A restaurant robot's left drive wheel rides on a sprung arm; design its main piece, 120 a year. Measure from the wheel's axle line and the arm's middle plane. The arm turns on a 12 mm pin 120 mm ahead, at axle height, in 14 mm bushes with 1 mm flanges, inside a fork 67 mm wide. A 44 mm bearing housing with four M4 screws (above, below, ahead and behind) on a 57 mm circle seats 32 mm outboard; the tyre, 40 mm wide, starts at 36 mm. The gear motor hangs on a separate plate, joined to this piece on the inboard side. Its four screws, at 45 degrees on a 94 mm circle centred 15 mm ahead of the axle, are turned from outboard. At 55 mm above the axle a spring cup with a 29 mm pilot sits 35 mm ahead, and a 40 mm rubber buffer strikes 35 mm behind. The wheel carries 150 N, and 840 N in a hard hit. Floors are mopped wet.

The piece has to hold a bearing housing upright and offer a level face to spring and buffer. One angle does both: 4 mm S235, laser cut, bent once and zinc plated against the mop.

The outer cheek carries the housing. The web is 64 mm wide, which sets the pivot eyes 1.5 mm inside the fork on each side, for the bush flange and 0.5 mm of play. It is 123 mm long, enough for the cup ahead of the axle and the buffer behind.

A hard hit puts 840 x 120 / 155 = 650 N on the web. But only the outer cheek carries the wheel, whose middle runs 56 mm outboard. That tips the arm with 840 x 56 = 47,000 Nmm, which the two pivot eyes, 60 mm apart, hold with 784 N each, one up and one down. With half of the pivot's other 840 - 650 = 190 N, the outer eye is pulled down by 880 N, and 880 x 120 = 106,000 Nmm twists the arm. The web alone would take 3 x 106,000 / (123 x 4 x 4) = 162 MPa of shear, where S235 yields at 136 MPa, and would bend for good.

So a steel tube 25 x 3 mm, 56 mm long, is welded between the outer cheek and the motor's plate round the pivot pin, where the eyes leave 3.5 mm for the weld. It is nearly ten times as stiff in twist as the web and takes well over half of the load, which leaves the web less than 81 MPa. Even the whole twist would shear that tube by only 52 MPa.

At the pivot the cheek is 32 mm high, which leaves 9 mm round the bush. Four 10 mm holes let a driver through to the gear motor's screws. The 44 mm seat and the pivot eye are finished after the motor's plate and the tube are welded on, so that they line up with the plate's own.

CAD program (build123d, mm):

```python
"""Left swing arm."""

import math
from build123d import *

UP = (0, 0, 1)


def polar(radius, angle, x=0, y=0):
    return x + radius * math.cos(math.radians(angle)), y + radius * math.sin(math.radians(angle))


AXLE_X = -135
WHEEL_D = 150
AXLE_Z = WHEEL_D / 2
ARM_L = 120
SWING_T, SWING_IN, SWING_OUT, SWING_TOP, SWING_LOW, SWING_EYE = 4, 112, 176, 130, 32, 16
WEB_FROM, WEB_TO = -195, -72
BUSH_OD = 14
PIVOT_TUBE_D, PIVOT_TUBE_T = 25, 3
GEAR_PCD = 94
GEAR_OFFSET = 15
GEAR_SCREWS = [polar(GEAR_PCD / 2, angle, -GEAR_OFFSET) for angle in (45, 135, 225, 315)]
HOUSING_D = 44
HOUSING_PCD = 57
HOUSING_SCREWS = [polar(HOUSING_PCD / 2, angle) for angle in (0, 90, 180, 270)]
SPRING_X = -170
CUP_PILOT = 29


def at(x, y, z, way=UP):
    """A place whose z points that way."""
    return Location(Plane((x, y, z), x_dir=(0, 1, 0) if way[0] else (1, 0, 0), z_dir=way))


def holes(d, places, depth=None):
    """Drills through all at places (x, y), or so deep to either side of each location."""
    with Locations(*places):
        Cylinder(d / 2, 2 * (depth or 2000), mode=Mode.SUBTRACT)


def bent(thickness, *corners):
    """Section of a sheet whose middle runs through square corners; inside radius is one thickness."""
    points = [Vector(p) for p in corners]
    lefts = [(b - a).normalized().rotate(Axis.Z, 90) * (thickness / 2) for a, b in zip(points, points[1:])]
    shifts = [lefts[0], *(a + b for a, b in zip(lefts, lefts[1:])), lefts[-1]]
    face = Face(Wire.make_polygon([p + s for p, s in zip(points, shifts)] + [p - s for p, s in zip(points, shifts)][::-1]))
    for point, shift, a, b in zip(points[1:], shifts[1:], lefts, lefts[1:]):
        inward = math.copysign(1, a.cross(b).Z)
        for way, radius in ((inward, thickness), (-inward, 2 * thickness)):
            face = face.fillet_2d(radius, [face.vertices().sort_by_distance(point + shift * way)[0]])
    return face


def cheek(top):
    """A swing arm from the side, about the wheel's axle, up to that height."""
    front, back, low = WEB_FROM - AXLE_X, WEB_TO - AXLE_X, SWING_LOW - AXLE_Z
    with BuildSketch() as outline:
        Polygon((back, top), (front, top), (front, SWING_EYE), (-ARM_L, SWING_EYE), (-ARM_L, -SWING_EYE), (front, low), (back - 28, low), (back, 0), align=None)
        fillet(outline.vertices().filter_by(lambda v: v.X > -ARM_L + 1 and v.Y < top - 1), 12)
        with Locations((-ARM_L, 0)):
            Circle(SWING_EYE)
    return outline.sketch


side = -1

t, half, top, way = SWING_T, (SWING_OUT - SWING_IN) / 2, SWING_TOP - AXLE_Z, (0, side, 0)
y, outline = side * (half - t / 2), Plane.XZ * cheek(top + t)
with BuildPart() as arm:
    extrude(Plane.YZ * bent(t, (-side * half, top - t / 2), (y, top - t / 2), (y, SWING_LOW - AXLE_Z)), amount=2 * ARM_L, both=True)
    extrude(outline, amount=ARM_L, both=True, mode=Mode.INTERSECT)
    with BuildSketch(Plane.XZ):  # tube round the pivot pin, welded to the cheek and to the motor's plate, which is as thick
        with Locations((-ARM_L, 0)):
            Circle(PIVOT_TUBE_D / 2)
            Circle(PIVOT_TUBE_D / 2 - PIVOT_TUBE_T, mode=Mode.SUBTRACT)
    extrude(amount=half - t, both=True)
    holes(BUSH_OD, [at(-ARM_L, y, 0, way)], t)
    holes(HOUSING_D, [at(0, y, 0, way)], t)
    holes(10, [at(x, y, z, way) for x, z in GEAR_SCREWS], t)  # for the driver
    holes(4, [at(x, y, z, way) for x, z in HOUSING_SCREWS], t)
    holes(CUP_PILOT + 0.2, [(SPRING_X - AXLE_X, 0, top)], 2 * t)

result = arm.part
```
